The moving member of a bird-breasting tool goes up through a duck or goose with its end leading, then is pulled forward and down by hand to bring the breast away. It turns on a 6.35 mm cross pin between walls 20.5 mm apart, 70 mm above a base plate. A second 6.35 mm pin, 168 mm above the first, locks it upright.

The walls end 314 mm above the pivot, and a hand about 85 mm wide must fit beyond them. When the member is level, a fixed stop 58 mm behind the pivot catches its tail. Allow for 300 N at the tip, margin included. It must not cut anyone, and it comes out after each hunt to be washed. Quantity: 400 a year.

Solid round bar enters a bird easily and has no hollow to trap blood. I use 19.05 mm stainless 304, which leaves 1.45 mm of side play between the walls.

It runs 426 mm above the pivot, so 112 mm stands clear for the hand, or 93 mm on the slanted front side. Below the pivot it runs 62 mm: 4 mm past the stop's centre, while its corner sweeps 62.7 mm and clears the base by about 7 mm.

At the pivot hole, 300 × 426 = 128,000 N·mm over 631 mm³ gives 202 MPa. That is too near annealed 304's 210 MPa or so, hence cold-drawn bar with a yield of at least 450 MPa.

The tip is cut at 45° to lead through the bird, and the whole rim of the slanted face is rounded to 0.6 mm. Rounding the side profile alone would blunt only the middle of the point: from about 4 mm either side of it, the rim would stay a sharp edge, of about 51° there and opening to 90° at the bar's sides, and it could cut a hand. The tail's edge is chamfered by 0.3 mm. The edges of the cross holes curve round the bar, and are broken by about 0.3 mm by hand before polishing; the model leaves that out. Both cross holes are 6.6 mm and lie in one plane. The bar is sawn, milled, polished and passivated.

The model, in FreeCAD:

```python
"""Lever bar."""

from math import radians, tan

import FreeCAD as App
import Part
from FreeCAD import Vector

LOCK_AT, PIN_HOLE = 168, 6.6  # the lock pin, from the pivot
BAR_D, BAR_TAIL, BAR_TOP, BAR_MITRE, BAR_NOSE_R = 19.05, 62, 426, 45, 0.6
BAR_BREAK = 0.3  # on the tail's edge; the edges of the cross holes are broken as much by hand
BAR_HOLES = (0, LOCK_AT)


def bar_side():
    """The bar from the side, about the pivot: its tip is slanted. The sides stand clear of the round bar."""
    w, fall = BAR_D, BAR_D / 2 * tan(radians(BAR_MITRE))
    return Part.Face(Part.makePolygon([
        Vector(-w, -BAR_D, -BAR_TAIL),
        Vector(w, -BAR_D, -BAR_TAIL),
        Vector(w, -BAR_D, BAR_TOP - 3 * fall),
        Vector(-w, -BAR_D, BAR_TOP + fall),
        Vector(-w, -BAR_D, -BAR_TAIL),
    ]))


side = bar_side().extrude(Vector(0, 2 * BAR_D, 0))
pin_holes = [
    Part.makeCylinder(PIN_HOLE / 2, 2 * BAR_D, Vector(0, -BAR_D, z), Vector(0, 1, 0))
    for z in BAR_HOLES
]

bar = Part.makeCylinder(  # solid
    BAR_D / 2,
    BAR_TAIL + BAR_TOP + BAR_D,  # the slant cuts it to length
    Vector(0, 0, -BAR_TAIL),
)
bar = bar.common(side)

tip = max(bar.Faces, key=lambda f: f.CenterOfMass.z)
bar = bar.makeFillet(BAR_NOSE_R, tip.Edges)  # the whole rim of the slanted face

tail = min(bar.Faces, key=lambda f: f.CenterOfMass.z)
bar = bar.makeChamfer(BAR_BREAK, tail.Edges)

bar = bar.cut(pin_holes)

result = bar
Part.show(result)
```
